A folding hand crank turns the screw that racks the breaker in and out. In use, its grip spindle and its hexagon shank stand square to the throw and point opposite ways. Folded straight, the crank stows in the cradle. Design the arm between them. Two identical arms lie on either side of a 6 mm thick tongue on each bar.

- The tongues have 5.1 mm cross holes, 75 mm apart. A 5 mm rivet joins both arms to each tongue. Its heads are 8.75 mm wide and stand 3 mm proud of the arms.
- The shank's tongue is 10 mm wide and runs 7 mm past its hole. The bar's shoulder is 10 mm from the hole on the other side.
- The spindle's shoulder is 8 mm from its hole.
- Both joints fold through 90°.
- Stowed, arms, tongues and rivet heads pass through a 22.5 mm round hole.

The hand pushes with 100 N, along the axes of the cross holes. A pawl stops the screw dead at each position, so expect harder shoves. We need 40,000 arms a year.

The hand bends the arms across their thin direction, which decides the steel. At the shank's hole the pair sees 100 × 75 = 7,500 N·mm on 2 × (14 − 5.1) × 4² / 6 = 47 mm³, or about 160 MPa. Mild steel would leave little for a shove against the stop. I use 42CrMo4, blanked from 4 mm plate, drilled, then hardened to 34 HRC and blackened.

The arm is 14 mm wide. Two arms and the tongue are also 14 mm thick, so their diagonal is 19.8 mm and passes the 22.5 mm hole. Over the rivet heads a joint is 14 + 2 × 3 = 20 mm thick. Even with square edges, heads 8.75 mm wide would reach only 21.8 mm across, so they pass too.

The spindle end is round, with 7 mm radius, and turns clear of the shoulder at 8 mm. The shank end is a 14 mm square, which backs the flat tongue across its width as the torque tries to twist it. Its 2 mm corners reach 9.1 mm from the hole, inside the shoulder at 10 mm.

The model, in FreeCAD:

```python
"""Crank arm."""

import math
import FreeCAD as App
import Part
from FreeCAD import Vector

PLATE_T = 4
CRANK_THROW = 75
CRANK_RIVET = 5
HALF_WIDTH = 7
CORNER_R = 2

# Round at the spindle (x = 0), square with rounded corners at the shank
end = CRANK_THROW + HALF_WIDTH
u = end - CORNER_R
v = HALF_WIDTH - CORNER_R
d = CORNER_R * math.sqrt(0.5)

edges = [
    Part.Arc(Vector(0, HALF_WIDTH, 0), Vector(-HALF_WIDTH, 0, 0), Vector(0, -HALF_WIDTH, 0)).toShape(),
    Part.LineSegment(Vector(0, -HALF_WIDTH, 0), Vector(u, -HALF_WIDTH, 0)).toShape(),
    Part.Arc(Vector(u, -HALF_WIDTH, 0), Vector(u + d, -v - d, 0), Vector(end, -v, 0)).toShape(),
    Part.LineSegment(Vector(end, -v, 0), Vector(end, v, 0)).toShape(),
    Part.Arc(Vector(end, v, 0), Vector(u + d, v + d, 0), Vector(u, HALF_WIDTH, 0)).toShape(),
    Part.LineSegment(Vector(u, HALF_WIDTH, 0), Vector(0, HALF_WIDTH, 0)).toShape(),
]
arm = Part.Face(Part.Wire(edges)).extrude(Vector(0, 0, PLATE_T))

for x in (0, CRANK_THROW):
    arm = arm.cut(Part.makeCylinder((CRANK_RIVET + 0.1) / 2, PLATE_T + 2, Vector(x, 0, -1)))

result = arm
Part.show(result)
```
